- Holds the hinge side of a cable room's door to its post when an internal arc puts 1 bar behind it, so that the hinges are spared.
- The door then bears 46 kN. Half comes to this side, at three heights: 7.7 kN each on average.
- Datum, in mm: x from the panel's middle, y back from the post's face, z from the floor.
- Door: its skin's inner face is at y -23. Three ribs end at x -372.5, z 175, 310 and 445.
- Post: 2 mm sheet from y 0 to 2. At each rib's height it has a slot from x -378 to -359, 98 high. The side wall behind it starts at x -395.
- A door seal on the post covers x -384.5 to -378.5.
- The door turns about x -386, y -31, by 120°; the part swings in and out through the slots.
- Indoors, damp; 400 a year.

A hook that swings in with the door needs no moving parts. This one is a 4 mm strip of S355, laser cut and folded, then welded to skin and ribs and coated with the door.

Three lips, each 90 mm high, pass the 98 mm slots with 4 mm to spare above and below. They turn outward behind the post, and behind an angle welded into its corner, as far as x -387: 9 mm of overlap, and 3 mm left to the angle's side leg. Their flat faces stand at y 9.5, 2.5 mm behind the angle, so they don't rub in normal use.

With 7.7 kN in the middle of the overlap, 8 mm from the middle of the strip, a lip's root bends with 7,700 × 8 / (90 × 4² / 6) = 257 MPa. The pull adds 7,700 / (90 × 4) = 21 MPa. Together that is 278 MPa, under the 355 MPa yield but over the 235 MPa of S235, which is why it isn't mild sheet. The top and bottom lips get more than the average and may yield; an arc test has to show that they hold.

The post's sheet alone doesn't hold such lips, even if they reach to x -391. Its soft 2 mm would bend beside the side wall with 7,700 × 10.5 / (98 × 2² / 6) = 1,240 MPa, far more than it bears. It folds forward, the load moves out to the lips' ends and bends them with 7,700 × 16.5 / (90 × 4² / 6) = 529 MPa, and the door can come free. So the post's designer is asked for an angle of 5 mm S355, welded into the post's corner behind the slots, 17 mm wide, 150 mm deep along the side wall and from z 126 to 494. Even with the load at the slot's edge, that bends with 7,700 × 12 / (90 × 5² / 6) = 246 MPa. The lips are drawn to suit it. They swing through the post's face as far in as x -353.5, so the slots are asked to reach to x -351 instead of -359; on the shorter ones the door doesn't shut. No claw is to be made before the post has both. The side wall, still 2 mm sheet, is then pulled 13.5 mm beside its middle and yields at the angle's rear edge, until that edge has moved in line with the pull. Over 150 mm this tilts the angle by about 5°, or 1.6 mm at the slot. The lips may then bear at their ends and bend with 7,700 × 12.5 / (90 × 4² / 6) = 401 MPa, or 422 MPa with the pull. That makes them yield at the surface, but they fold only at about 1.5 × 355 = 532 MPa. The arc test has to prove the post too.

On short screws the hinges aren't spared. The lips bear only once the door has moved 2.5 mm, and until then two hinges hold this side, each on the post by one M4 screw. Its share of 11.5 kN would load that screw with 11,500 / 8.78 = 1,310 MPa and break it. The hinges' designer is asked for a longer screw in each, M4 × 30 of class 12.9, with an aluminium tube 7 × 5 mm and 22 mm long between its head and the post. When the 13 kg door stands ajar, it levers at each screw with 13 × 9.81 × 386 / 420 × 31 / 3.5 = 1,040 N, because the hinges are 420 mm apart, their pins stand 31 mm off the post and their feet reach only 3.5 mm past the screws. With a yield of 200 MPa the tube holds 200 × 18.8 = 3,760 N. In an arc it crushes and lets the hinge come 5 mm off the post, while the screw bears 1,220 × 8.78 = 10,700 N. The arc test has to prove the tubes as well.

A common web, 360 mm long, keeps the lips in line. Between them it ends 3 mm in front of the post, which has no slot there.

The model, in build123d:

```python
"""Door claw."""

from functools import cache
from build123d import *

SHEET = 2
DOOR_Y = -25
DOOR_SEAL_T = 3
DOOR_RIB_Z = (175, 310, 445)
CLAW_T = 4
CLAW_H = 90
CLAW_X = -374.5
CLAW_TIP = -387
CLAW_Y = 11.5  # the lips' flat faces stand 2.5 behind the post's 5 mm angle


def block(x0, x1, y0, y1, z0, z1, mode=Mode.ADD):
    with Locations(((x0 + x1) / 2, (y0 + y1) / 2, (z0 + z1) / 2)):
        Box(abs(x1 - x0), abs(y1 - y0), abs(z1 - z0), mode=mode)


def prism(sketch, z0, z1, plane=Plane.XY, mode=Mode.ADD):
    """A sketch extruded from z0 to z1 along the plane's normal."""
    extrude(plane.offset(z0) * sketch, amount=z1 - z0, dir=plane.z_dir, mode=mode)


def outline(*corners):
    """A polygon of (u, v), or (u, v, radius) where the corner is round."""
    with BuildSketch() as sketch:
        with BuildLine():
            Polyline(*[c[:2] for c in corners], close=True)
        make_face()
        for u, v, radius in (c for c in corners if any(c[2:])):
            fillet(sketch.vertices().sort_by_distance((u, v, 0))[0], radius)
    return sketch.sketch


def folded(line, t, r=None):
    """The section of a sheet t thick, bent along this centre line with the inside radius r."""
    r, points = r or t, [Vector(*p) for p in line]
    ways = [(b - a).normalized() for a, b in zip(points, points[1:])]
    faces = {1: [], -1: []}
    for point, before, after in zip(points, ways[:1] + ways, ways + ways[-1:]):
        mitre = Vector(-before.Y - after.Y, before.X + after.X) * (t / 2 / (1 + before.dot(after)))
        bend = before.cross(after).Z
        for side, corners in faces.items():
            corner = point + mitre * side
            corners.append((corner.X, corner.Y, r if bend * side > 0 else r + t) if abs(bend) > 1e-9 else (corner.X, corner.Y))
    return outline(*faces[-1], *faces[1][::-1])


@cache
def make_door_claw():
    """Welded to a cable door and the ends of its ribs; as the door shuts, its three lips swing in behind the hinge post"""
    foot = DOOR_Y + SHEET
    with BuildPart() as claw:
        block(CLAW_X - CLAW_T / 2, CLAW_X + CLAW_T / 2, foot, -DOOR_SEAL_T, DOOR_RIB_Z[0] - CLAW_H / 2, DOOR_RIB_Z[-1] + CLAW_H / 2)
        for z in DOOR_RIB_Z:
            prism(folded([(CLAW_X, foot), (CLAW_X, CLAW_Y), (CLAW_TIP, CLAW_Y)], CLAW_T), z - CLAW_H / 2, z + CLAW_H / 2)
    return claw.part


result = make_door_claw()
```
